- Hinges the front of a hollow aluminium seat rail to the frame of a folding exerciser. Datum: the pivot axis.
- Rail: its end is 40 mm behind the datum. Inside it is 76 wide; its floor is 18 mm below the datum and its roof at least 22 above.
- M8 screws come up through the floor at 95 and 235 behind, 20 either side of centre, into M8 nuts welded on top of the bracket's web.
- Pivot: a fixed boss, 50 mm across and 65 long over its bushing flanges, with a 16 mm axle 74 long, held by end washers.
- To clear: rivet nuts that reach 9 mm into the rail's hollow from each side, 88 behind, level with the axis; and two 4.2 tapping screws through the floor, 65 behind, 16 either side.
- The rail swings up 72°.
- Loads: 1,100 N across the rail, or 900 N along it.
- 20,000 a year, indoors.

The pivot lies ahead of the rail's end, so the bracket must reach out past the boss on both sides and run back to the screws. A channel bent from 4 mm S235 does this in one stamping. It is 74 wide outside, to match the axle, and 66 inside, which leaves 0.5 mm beside each bushing flange.

The web lies on the rail's floor and stops 32 mm behind the axis, 7 clear of the boss. Only the cheeks carry on to the 16.3 mm axle holes.

At 88 mm behind the axis each cheek has a 14 mm hole for the rivet nut, which makes this the weak section. There 1,100 × 88 = 97 Nm over about 1,900 mm³ gives 51 MPa.

The web has 9 mm holes for the M8 screws and 7 mm ones to clear the tapping screws. Bends have an inside radius of one thickness. It is powder coated.

The model, in FreeCAD:

```python
"""Pivot bracket. x runs forward from the pivot axis; z = 0 is the underside of the web, 18 below that axis."""

import math

import FreeCAD as App
import Part
from FreeCAD import Vector

PLATE = 4
AXLE_HOLE = 16.3
RAIL_AXLE_L = 74
RAIL_H = 42
RAIL_WALL = 3
COLLAR_X = -76
BUMPERS = (-88, -1293)
FRONT_SCREWS = [(x, y) for x in (-95, -235) for y in (20, -20)]
TRIM_SCREW_IN, TRIM_SCREW_Y = 11, 16


def channel(width, t, x0, x1, cheek):
    """A bent U: its web lies on z = 0 from x0 to x1, its cheeks rise from the bends at z = 2 t."""
    bend_y = width / 2 - 2 * t

    def line(y0, z0, y1, z1):
        return Part.LineSegment(Vector(x0, y0, z0), Vector(x0, y1, z1)).toShape()

    def bend(side, r):
        d = r * math.sqrt(0.5)
        return Part.Arc(
            Vector(x0, side * (bend_y + r), 2 * t),
            Vector(x0, side * (bend_y + d), 2 * t - d),
            Vector(x0, side * bend_y, 2 * t - r),
        ).toShape()

    section = [
        bend(-1, 2 * t),
        line(-bend_y, 0, bend_y, 0),
        bend(1, 2 * t),
        line(bend_y + 2 * t, 2 * t, bend_y + t, 2 * t),
        bend(1, t),
        line(bend_y, t, -bend_y, t),
        bend(-1, t),
        line(-bend_y - t, 2 * t, -bend_y - 2 * t, 2 * t),
    ]
    web = Part.Face(Part.Wire(section)).extrude(Vector(x1 - x0, 0, 0))
    return web.fuse([cheek, cheek.mirror(Vector(0, 0, 0), Vector(0, 1, 0))]).removeSplitter()


z, end = RAIL_H / 2 - RAIL_WALL, FRONT_SCREWS[-1][0] - 20

outline = [(end, 2 * PLATE), (-16, 2 * PLATE), (-4, 2), (17, 2), (17, 2 * z), (end, 2 * z)]
profile = Part.makePolygon([Vector(px, RAIL_AXLE_L / 2, pz) for px, pz in outline + outline[:1]])
cheek = Part.Face(profile).extrude(Vector(0, -PLATE, 0))
for corner_x, corner_z, r in ((-4, 2, 8), (17, 2, 14), (17, 2 * z, 16), (end, 2 * z, 4)):
    corner = Vector(corner_x, (RAIL_AXLE_L - PLATE) / 2, corner_z)
    edge = min(cheek.Edges, key=lambda e: e.CenterOfMass.distanceToPoint(corner))
    cheek = cheek.makeFillet(r, [edge])

axle_hole = Part.makeCylinder(AXLE_HOLE / 2, 2 * RAIL_AXLE_L, Vector(0, -RAIL_AXLE_L, z), Vector(0, 1, 0))
# clears the bumpers' rivet nuts
bumper_hole = Part.makeCylinder(
    14 / 2, 2 * RAIL_AXLE_L, Vector(BUMPERS[0], -RAIL_AXLE_L, z + 1.5), Vector(0, 1, 0)
)
trim_holes = [
    Part.makeCylinder(7 / 2, 4 * PLATE, Vector(COLLAR_X + TRIM_SCREW_IN, y, -2 * PLATE))
    for y in (TRIM_SCREW_Y, -TRIM_SCREW_Y)
]
front_holes = [Part.makeCylinder(9 / 2, 4 * PLATE, Vector(x, y, -2 * PLATE)) for x, y in FRONT_SCREWS]

result = channel(RAIL_AXLE_L, PLATE, end, -32, cheek).cut([axle_hole, bumper_hole] + trim_holes + front_holes)
Part.show(result)
```
